This part closes the leg side of a rover wheel and ties its rim to the inner bearing. The rim is a five-sided drum, 83 mm from the axis at mid-side and 93 mm at the corners, with five screw bosses at 85 mm radius in line with the corners. Around it lies a 1.2 mm rubber tyre lining that must not creep out endways. The bearing's outer ring, 78 mm outside and 65.5 mm inside, sits flush in a 104 mm carrier with five M4 threads on 94 mm, in line with the bosses. A fixed 64 mm axle shoulder passes through the middle, and a fixed 84 mm flange stands 3 mm away on the leg side. The wheel puts about 300 N radially and 120 N sideways through this part, in sand. Four a year.

Everything it joins lies in one plane, so a flat plate is enough: 3 mm 6061, laser-cut, with the countersinks drilled and the edges broken by tumbling.

The outline follows the drum but reaches 90 mm at mid-side and nearly 100 mm at the corners. It therefore overlaps the rim by about 7 mm and covers the end of the tyre's lining all round.

The 72 mm bore does two things. It laps 3 mm over the bearing's outer ring, which keeps the bearing in its carrier, and it clears the fixed shoulder by 4 mm. Five plain holes take the carrier's M4 screws. With 7.6 mm button heads these pass the fixed flange's edge by about 1 mm. Five countersunk holes at 85 mm radius take the rim's screws. Between the corners the plate is left whole. Five 30 × 12 mm slots there would save some 13 g, but they would lie outside the carrier and open some 16 cm² straight into the drum, where sand and stones up to 12 mm would get in and gather.

CAD program (build123d, mm):

```python
"""Inner disc."""

from math import cos, radians, sin
from build123d import *

CLEAR = {2.5: 2.9, 3: 3.4, 4: 4.5, 5: 5.5, 6: 6.6, 8: 9}
DISC_T, DISC_CORNER_R, DISC_FLAT_R, DISC_ROUND, DISC_SCREW_R = 3, 103, 90, 32, 85
WHEEL_RING_PCD = 94
INNER_BEARING = (60, 78, 10)
DOWN = (Align.CENTER, Align.CENTER, Align.MAX)


def polar(r, angle):
    return r * cos(radians(angle)), r * sin(radians(angle))


def ring_of(pcd, count, start=0):
    return [polar(pcd / 2, start + 360 * k / count) for k in range(count)]


def on(origin, z_dir, x_dir=None):
    """A place at origin whose z points along z_dir."""
    return Location(Plane(origin, x_dir or ((1, 0, 0) if abs(z_dir[0]) < 0.9 else (0, 1, 0)), z_dir))


def bore(d, depth):
    Cylinder(d / 2, depth, align=DOWN, mode=Mode.SUBTRACT)


def countersunk(d, depth, head=None):
    head = head or round(2.24 * d + 0.1, 1)
    bore(CLEAR[d], depth)
    Cone(CLEAR[d] / 2, head / 2, (head - CLEAR[d]) / 2, align=DOWN, mode=Mode.SUBTRACT)


def level(z, points):
    return Locations([(x, y, z) for x, y in points])


def under(z, points):
    return Locations([on((x, y, z), (0, 0, -1)) for x, y in points])


def pentagon(inset=0):
    """The wheel's five-sided outline, with bowed sides and round corners."""
    bow = Edge.make_three_point_arc(polar(DISC_CORNER_R, -36), (DISC_FLAT_R, 0), polar(DISC_CORNER_R, 36)).radius
    with BuildSketch() as s:
        Circle(DISC_CORNER_R + 1)
        for centre in ring_of(2 * (DISC_FLAT_R - bow), 5, 36):
            with Locations(centre):
                Circle(bow - inset, mode=Mode.INTERSECT)
        fillet(s.vertices(), DISC_ROUND - inset)
    return s.sketch.face()


with BuildPart() as p:
    with BuildSketch():
        add(pentagon())
        Circle(INNER_BEARING[1] / 2 - 3, mode=Mode.SUBTRACT)
    extrude(amount=DISC_T)
    with level(DISC_T, ring_of(WHEEL_RING_PCD, 5)):
        bore(CLEAR[4], DISC_T)
    with under(0, ring_of(2 * DISC_SCREW_R, 5)):
        countersunk(4, DISC_T, 7.7)

result = p.part
```
